Between gearbox and rear wheel of a 2.6 kg model truck runs a shaft in two halves that slide in each other. Design the half on the wheel's side.

Measure from the centre of the wheel's joint.
- The other half ends in a cross of two bars, each 2.6 mm thick and 7.3 mm across. Its tip is 42 mm from the gearbox joint.
- The two joints are 60.5 to 64.5 mm apart over the suspension's travel.
- At the wheel's joint, a 2 mm pin 12 mm long passes through a block 6.9 mm square; this part swings on the pin's ends.
- The wheel's fork faces it from a disc at 6.8 mm, 14 mm across. Bending: 31 degrees in use, 40 to be safe.
- 0.7 N m in both directions, with dirt in the slide.
- 100,000 a year.

The bars' tip comes between 60.5 - 42 = 18.5 mm and 22.5 mm from my joint. I put the socket's floor at 17 mm and its mouth at 42 mm, so the bars never touch bottom and always have at least 19.5 mm of hold.

The socket is a cross too, with slots 3.3 mm wide and 8 mm across at the mouth, tapering by 0.6 degrees a side so that the core draws. The bars have 0.35 mm a side at the mouth and 0.1 mm at their tip when pushed right in, so dirt in the slide must be tried. Round the socket goes a tube of 11.6 mm, which leaves about 1.5 mm of wall at the slots' corners. Between tube and joint a short cross of 2.8 mm bars, 10 mm across, saves a thick lump that would sink in moulding.

Two ears 2.4 mm thick hold the pin in 2.2 mm holes. At 0.7 N m each hole sees 73 N, or 15 MPa, fit for PA6 with 30% glass. The ears stop 3.2 mm past the pin, and so clear the wheel's disc at 40 degrees. The mould parts along the shaft and opens in the pin's direction, so that its halves core the pin's holes. One slide forms the socket, and a second, from the joint's end, forms the gap between the ears.

The part in FreeCAD (millimetres):

```python
"""Outer driveshaft."""

import math

import FreeCAD as App
import Part
from FreeCAD import Vector

DRAFT = 0.6
PLAY = 0.2
CROSS_PIN = 2
HALF_SHAFT = 42
SOCKET = 25
EAR_IN = 3.6
EAR_R = 3.2
EAR_BEVEL = 0.6
JOINT_W = 12
COLLAR = 6.8


def fork(hole_d):
    """Two ears on a collar, about the middle of a universal joint."""
    ear = Part.makeBox(
        2 * EAR_R,
        JOINT_W / 2 - EAR_IN,
        COLLAR + 1 + EAR_R,
        Vector(-EAR_R, EAR_IN, -EAR_R),
    )
    bottom = [
        e for e in ear.Edges if e.BoundBox.ZMax < 0 and e.BoundBox.YLength > 1
    ]
    ear = ear.makeFillet(EAR_R - 0.1, bottom)
    inside = min(ear.Faces, key=lambda f: f.CenterOfMass.y)
    ear = ear.makeChamfer(EAR_BEVEL, inside.Edges)

    pin = Part.makeCylinder(
        hole_d / 2, 2 * JOINT_W, Vector(0, -JOINT_W, 0), Vector(0, 1, 0)
    )
    collar = Part.makeCylinder(7, 2, Vector(0, 0, COLLAR))
    ears = ear.fuse(ear.mirror(Vector(0, 0, 0), Vector(0, 1, 0)))
    return ears.cut(pin).fuse(collar)


def spline(width, across, start, end, draft=DRAFT):
    length = abs(end - start)
    inset = length * math.tan(math.radians(draft))
    x, z = width / 2, across / 2
    # the wedge narrows along its y axis, which is then turned up or down
    bar = Part.makeWedge(
        -x, 0, -z, -z + inset, -x + inset,
        x, length, z, z - inset, x - inset,
    )
    bar.rotate(Vector(0, 0, 0), Vector(1, 0, 0), 90 if end > start else -90)
    bar.translate(Vector(0, 0, start))
    return bar.fuse(bar.rotated(Vector(0, 0, 0), Vector(0, 0, 1), 90))


barrel = Part.makeCylinder(
    11.6 / 2, SOCKET + 2, Vector(0, 0, HALF_SHAFT - SOCKET - 2)
)

result = (
    fork(CROSS_PIN + PLAY)
    .fuse(spline(2.8, 10, COLLAR + 2, HALF_SHAFT - SOCKET - 2, draft=0))
    .fuse(barrel)
    .cut(spline(3.3, 8, HALF_SHAFT, HALF_SHAFT - SOCKET))
    .removeSplitter()
)
Part.show(result)
```
